Cover the electrode head of a plating bath analyser, 200 a year. x runs out from the cabinet's face, y along it from the front edge, z up from the underside of the head plate.

The plate is 8 thick and covers x 0.5 to 109.9, y 2.1 to 81.9. Its rear edge has M3 threads at x 40 and 95, z 4. Motor, spindle and wiring above it lie within x 7 to 105, y 10 to 77, up to z 113; above z 67 they keep beyond x 17. Cables come out of the cabinet's face round y 22 and 68, z 32. Two 2 mm lines lie against that face at x 1.2, z 34 to 36, and enter from the front. They stay connected when the cover is lifted off. The cabinet ends at z 54; above that, your part must close the side too. The instrument's height limit is z 164.

It meets acid mist, splashes and a push of 20 N.

The cover needs four closed sides and half of a fifth, and should not rust or touch live parts of the cell. I mould it in ABS with 2.5 mm walls and 1° of draft, 112 × 84 × 127 mm. Its inner top is about 7 mm above the contents.

Everything opens downward, so a plain two-part tool is enough. The side toward the cabinet is open up to 3 mm below the cabinet's top, which lets the cables in. Above, the wall closes and leans in by 12 mm. The slot for the lines is 3 mm wide in the front wall and runs down to the rim, so the cover lifts off them.

Over the lowest 12 mm the wall is thinned to 1.6. The step rests on the head plate by about 0.6 mm and sets the height. The draft takes 0.21 mm a side up to the plate's top edge, and leaves the skirt 0.29 there, 0.58 in all. A skirt of 1.8 would have only 0.09 a side, 0.18 in all, and an ABS moulding 80 mm wide can come out 0.2 mm or more too narrow: such a cover would bind before its step is down. Two screws in the rear edge hold it; their 3.4 mm holes lie across the pull and are drilled afterwards.

The model, in FreeCAD:

```python
"""Head cover. Its z = 0 is the rim, 4 below the underside of the head plate; constants named _Z are heights above the bench."""

import math
import FreeCAD as App
import Part
from FreeCAD import Vector

UP = Vector(0, 0, 1)
REAR = Vector(0, 1, 0)

CLEAR = {3: 3.4, 4: 4.5}
TOP_Z = 290
LINE_Z, LINE_NOTCH = 271, (9, 6)
HEAD_W, HEAD_D, HEAD_Z, HEAD_H, HEAD_LEAN, HEAD_R, HEAD_EDGE = 112, 84, 232, 127, 12, 7, 4
HEAD_WALL, HEAD_SKIRT, HEAD_GAP, HEAD_DRAFT = 2.5, 1.6, 0.3, 1  # after draft, the skirt clears the head plate's top edge by 0.29 a side
HEAD_SLOT = 3  # the dosing lines pass between cabinet and cover
HEAD_PLATE_Z = 236
HEAD_PLATE_T = 8
HEAD_PLATE_TOP = HEAD_PLATE_Z + HEAD_PLATE_T
HEAD_SCREW_X = (40, 95)


def pierce(shape, places, d, reach=10):
    """Through holes from the rear in what lies within reach of each place."""
    for place in places:
        shape = shape.cut(Part.makeCylinder(d / 2, reach, place, -REAR))
    return shape


def outline(x0, x1, y0, y1, right, z=0):
    """A rectangle whose right corners are rounded."""
    return Part.Wire([
        Part.makeLine(Vector(x0, y0, z), Vector(x1 - right, y0, z)),
        Part.makeCircle(right, Vector(x1 - right, y0 + right, z), UP, 270, 360),
        Part.makeLine(Vector(x1, y0 + right, z), Vector(x1, y1 - right, z)),
        Part.makeCircle(right, Vector(x1 - right, y1 - right, z), UP, 0, 90),
        Part.makeLine(Vector(x1 - right, y1, z), Vector(x0, y1, z)),
        Part.makeLine(Vector(x0, y1, z), Vector(x0, y0, z)),
    ])


HEAD_SCREWS = [Vector(x, HEAD_D - 0.1, HEAD_PLATE_Z + HEAD_PLATE_T / 2) for x in HEAD_SCREW_X]


def head_plan(inset, open_side=False, z=0):
    """The plan at height z, drawn in by the draft."""
    draft = z * math.tan(math.radians(HEAD_DRAFT))
    left = -HEAD_WALL if open_side else HEAD_GAP + inset
    inset += draft
    return outline(left + draft, HEAD_W - inset, inset, HEAD_D - inset, HEAD_R - inset, z)


def head_block(inset, height, open_side=False):
    """The plan raised to a height, with draft."""
    return Part.makeLoft([head_plan(inset, open_side), head_plan(inset, open_side, height)], True, True)


def head_form(inset):
    """Above the cabinet its left side leans away."""
    knee = TOP_Z - HEAD_Z
    x0 = HEAD_GAP + inset
    beyond = knee + 2 * (HEAD_H - knee)
    lean = Part.Face(Part.makePolygon([
        Vector(x0, -1, knee),
        Vector(x0 + 2 * HEAD_LEAN, -1, beyond),
        Vector(x0, -1, beyond),
        Vector(x0, -1, knee),
    ])).extrude(REAR * (HEAD_D + 2))
    form = head_block(inset, HEAD_H - inset).cut(lean)
    left = [e for e in form.Edges if e.CenterOfMass.x < HEAD_W / 2 and e.BoundBox.ZLength > 1]
    top = [e for e in form.Edges if e.CenterOfMass.z > HEAD_H - inset - 0.01]
    return form.makeFillet(HEAD_EDGE - inset, left + top)


def head_slot():
    """The way for the dosing lines past the front wall. It is open to the rim, so that the cover lifts off them."""
    top = LINE_Z + LINE_NOTCH[1] / 2 - HEAD_Z
    return Part.Face(Part.makePolygon([
        Vector(0, 0, 0),
        Vector(HEAD_SLOT + top * math.tan(math.radians(HEAD_DRAFT)), 0, 0),
        Vector(HEAD_SLOT, 0, top),
        Vector(0, 0, top),
        Vector(0, 0, 0),
    ]))


def head_shell():
    outside, inside = head_form(0), head_form(HEAD_WALL)
    cover = outside.cut(inside)
    cover = cover.cut(head_slot().extrude(REAR * (2 * HEAD_WALL)))
    cover = cover.cut(head_block(HEAD_WALL, TOP_Z - HEAD_Z - 3, True))  # open toward the cabinet
    cover = cover.cut(head_block(HEAD_SKIRT, HEAD_PLATE_TOP - HEAD_Z, True))  # its ledge rests on the head plate
    return cover.removeSplitter()


shell = head_shell()
cover = pierce(shell, [place - UP * HEAD_Z for place in HEAD_SCREWS], CLEAR[3])

result = cover.removeSplitter()
Part.show(result)
```
